The electronics of an outdoor robot sit on a plate that hangs between the two side walls of a sealed sheet-metal tub. This part carries one edge of that plate. Measure from the wall's inner face and from the middle of the plate's length.

- The wall is 4 mm aluminium 5052. The tub is powder coated after all its fixed parts are on.
- The plate is 2 mm thick and 286 mm long. Its edge stops 22 mm from the wall.
- Two M4 screws hold it, 27 mm from the wall and 130 mm either side of the middle. They are driven from above; no hand gets underneath.
- Plate and units weigh 1.2 kg, shared by two of these parts. Allow five times that in jolts.
- It should lead the units' heat into the wall.
- Servo drivers are lowered past it, so it may reach 38 mm from the wall at most.
- The same piece must fit left and right: 300 a year.

The plate needs a shelf that also conducts heat, so I use a flat strip of 3 mm aluminium 5052, laser cut and welded to the wall. It needs no bend and no tool.

It is 286 mm long, like the plate, so heat crosses from the plate along the whole edge. At 34 mm wide it reaches 12 mm under the plate and leaves 4 mm of the room for the drivers. The two free corners are rounded to 8 mm.

Each strip takes 1.2 × 9.81 × 5 / 2 = 29 N. At 27 mm from the wall that is 795 N·mm on 286 × 3² / 6 = 429 mm³, or about 2 MPa, so stitch welds are enough for strength. Heat enters the wall mainly through them, so they are spread evenly over the whole length.

Nobody can hold a nut below, so two 5.4 mm holes take M4 clinch nuts, pressed in before welding. Their threads must be plugged while the tub is powder coated, or the screws will jam. The holes lie evenly about the middle, and one piece serves both sides.

CAD program (FreeCAD, mm):

```python
"""Ledge. Welded to a side plate; carries the electronics plate and leads its heat away. x = 0 is the side plate."""

import math

import FreeCAD as App
import Part
from FreeCAD import Vector

CLINCH = {3: (4.2, 6.3, 1.5), 4: (5.4, 7.9, 2.0), 5: (6.4, 8.7, 2.0), 6: (8.7, 11.0, 4.0)}  # shank, body, height
INNER_X = 146
TRAY_T = 3
DECK_LONG = 286
DECK_SCREW_X = 119
DECK_SCREW_Y = (-130, 130)
LEDGE_WIDE = 34
CORNER_R = 8

half = DECK_LONG / 2
mid = CORNER_R * (1 - math.sqrt(0.5))  # from the sharp corner to the middle of its arc, along x and y

p1 = Vector(0, -half, 0)
p2 = Vector(LEDGE_WIDE - CORNER_R, -half, 0)
p3 = Vector(LEDGE_WIDE, -half + CORNER_R, 0)
p4 = Vector(LEDGE_WIDE, half - CORNER_R, 0)
p5 = Vector(LEDGE_WIDE - CORNER_R, half, 0)
p6 = Vector(0, half, 0)

outline = Part.Wire([
    Part.LineSegment(p1, p2).toShape(),
    Part.Arc(p2, Vector(LEDGE_WIDE - mid, -half + mid, 0), p3).toShape(),
    Part.LineSegment(p3, p4).toShape(),
    Part.Arc(p4, Vector(LEDGE_WIDE - mid, half - mid, 0), p5).toShape(),
    Part.LineSegment(p5, p6).toShape(),
    Part.LineSegment(p6, p1).toShape(),
])
ledge = Part.Face(outline).extrude(Vector(0, 0, TRAY_T))

for y in DECK_SCREW_Y:
    ledge = ledge.cut(Part.makeCylinder(CLINCH[4][0] / 2, TRAY_T + 2, Vector(INNER_X - DECK_SCREW_X, y, -1)))

result = ledge
Part.show(result)
```
